On top of the robot's head a camera looks at the ceiling to find its position, with a Wi-Fi antenna beside it. Both need a cover that lets radio through.

Datum: the head's flat top, 1.5 mm aluminium, on the camera's axis. The camera is 30 x 30 mm and 26 high; its lens barrel, 16 across, reaches 44 up and sees a cone of 120 degrees. The antenna is 8 across and 34 high, centred 22 from the axis. A dark window disc, 31 across and 2 thick, goes in above the lens with 1 mm of air, and should finish flush.

The head has three 3.4 holes, evenly spaced on a 32 radius, for 2.9 x 9.5 tapping screws from below. A push button's bezel begins 60 from the axis. It gets wiped, and knocked in vans. 200 a year.

Radio rules out metal, and 200 a year won't pay for a mould. A plain round cover can be turned from ABS rod, which is tough enough for knocks.

The lens ends 44 mm up. With 1 mm of air and a 2 mm window, the top comes to 47 mm. The bore is 55 mm: the antenna reaches 26 mm from the axis and clears it by 1.5.

The outside is 73 mm, which leaves a 9 mm wall with the screw circle in its middle and 3.3 mm of plastic on each side of the 2.3 mm pilot holes. These are 10 mm deep; the screws enter about 8.

The top is 5 mm thick, with a seat of 31.3 x 2 mm for the window and a 24 mm hole below. A ray from the lens's edge is 9.7 mm out where it meets the window, inside the hole's 12.

CAD program (build123d, mm):

```python
"""Turret."""

import math
from build123d import *

LEAD_IN = 0.5
TURRET_D, TURRET_H, TURRET_BORE, TURRET_TOP, TURRET_SCREW_R = 73, 47, 55, 5, 32
SKY_HOLE = 24
SKY_SEAT_D = 31.3
SKY_WINDOW_T = 2
PILOT_D = 2.3
PILOT_DEPTH = 10
UP = (Align.CENTER, Align.CENTER, Align.MIN)
DOWN = (Align.CENTER, Align.CENTER, Align.MAX)


def blind_holes(plane, d, points, depth, drill, drill_depth, lead_in=0):
    """Holes sunk into the plane, d wide for a depth, with the drill's point beyond. Here they are plain pilot holes: the screws cut their own thread."""
    with Locations(plane), Locations(*points):
        Cylinder(d / 2, depth, align=DOWN, mode=Mode.SUBTRACT)
        Cylinder(drill / 2, drill_depth, align=DOWN, mode=Mode.SUBTRACT)
        if lead_in:
            Cone(d / 2, d / 2 + lead_in, lead_in, align=DOWN, mode=Mode.SUBTRACT)
        with Locations((0, 0, -drill_depth)):
            Cone(0, drill / 2, drill / 2 / math.tan(math.radians(59)), align=DOWN, mode=Mode.SUBTRACT)


TURRET_SCREWS = [(TURRET_SCREW_R * math.cos(a), TURRET_SCREW_R * math.sin(a)) for a in map(math.radians, (0, 120, 240))]

with BuildPart() as turret:
    Cylinder(TURRET_D / 2, TURRET_H, align=UP)
    Cylinder(TURRET_BORE / 2, TURRET_H - TURRET_TOP, align=UP, mode=Mode.SUBTRACT)
    with Locations((0, 0, TURRET_H)):
        CounterBoreHole(SKY_HOLE / 2, SKY_SEAT_D / 2, SKY_WINDOW_T)
    chamfer(turret.edges().group_by(Axis.Z)[-1], LEAD_IN)
    blind_holes(Plane((0, 0, 0), (1, 0, 0), (0, 0, -1)), PILOT_D, TURRET_SCREWS, PILOT_DEPTH, PILOT_D, PILOT_DEPTH)

result = turret.part
```
